Pallets on a roller conveyor are kept in line by a side rail. This part holds that rail up from the conveyor's side plate. Heights are from the floor.

- The side plate has a flat outer face from 141 to 337 mm. Below that, a foot flange stands out 43 mm.
- The rail is a 50.8 mm square tube, from 410 to 460.8 mm high. Its outer face is flush with the side plate's outer face, so the support must stay outside that plane.
- A skewed 1,000 kg pallet can push the rail outward with 1.5 kN at each support.
- Fork trucks and people pass nearby: no sharp open ends at the top.
- 108 are needed a year.

The rail and the plate share one outer plane, so a straight post on that plane reaches both without a bracket or a bend. It is S235 square tube, 38.1 x 2.5 mm, sawn to 280.8 mm.

It runs from 180 mm up to the rail's top edge at 460.8 mm. That gives about 155 mm of flat contact for welding to the side plate and the rail's full height above. Its lower end stays 45 mm above the foot flange.

The push acts 98 mm above the end of the flat face. 1,500 N x 98 mm / 3.68 cm³ gives 40 MPa, so the thin wall is enough.

The top end takes a standard push-in plug. No holes are needed, and the saw cut is the only operation before welding.

The part in CadQuery (millimetres):

```python
"""Guide post, drawn lying along x: x = 0 is its lower end, 180 mm above the floor."""

import cadquery as cq

# hollow sections: w, h, wall
SQUARE_50 = (50.8, 50.8, 3.2)
SQUARE_38 = (38.1, 38.1, 2.5)
GUIDE_Z = 410
GUIDE_POST_Z = 180
GUIDE_POST_L = GUIDE_Z + SQUARE_50[1] - GUIDE_POST_Z
section = SQUARE_38
length = GUIDE_POST_L

w, h, wall = section
bore = (
    cq.Workplane("YZ")
    .rect(w - 2 * wall, h - 2 * wall)
    .extrude(length)
    .edges("|X")
    .fillet(wall)
)
bar = (
    cq.Workplane("YZ")
    .rect(w, h)
    .extrude(length)
    .edges("|X")
    .fillet(2 * wall)
    .cut(bore)
)

result = bar
```
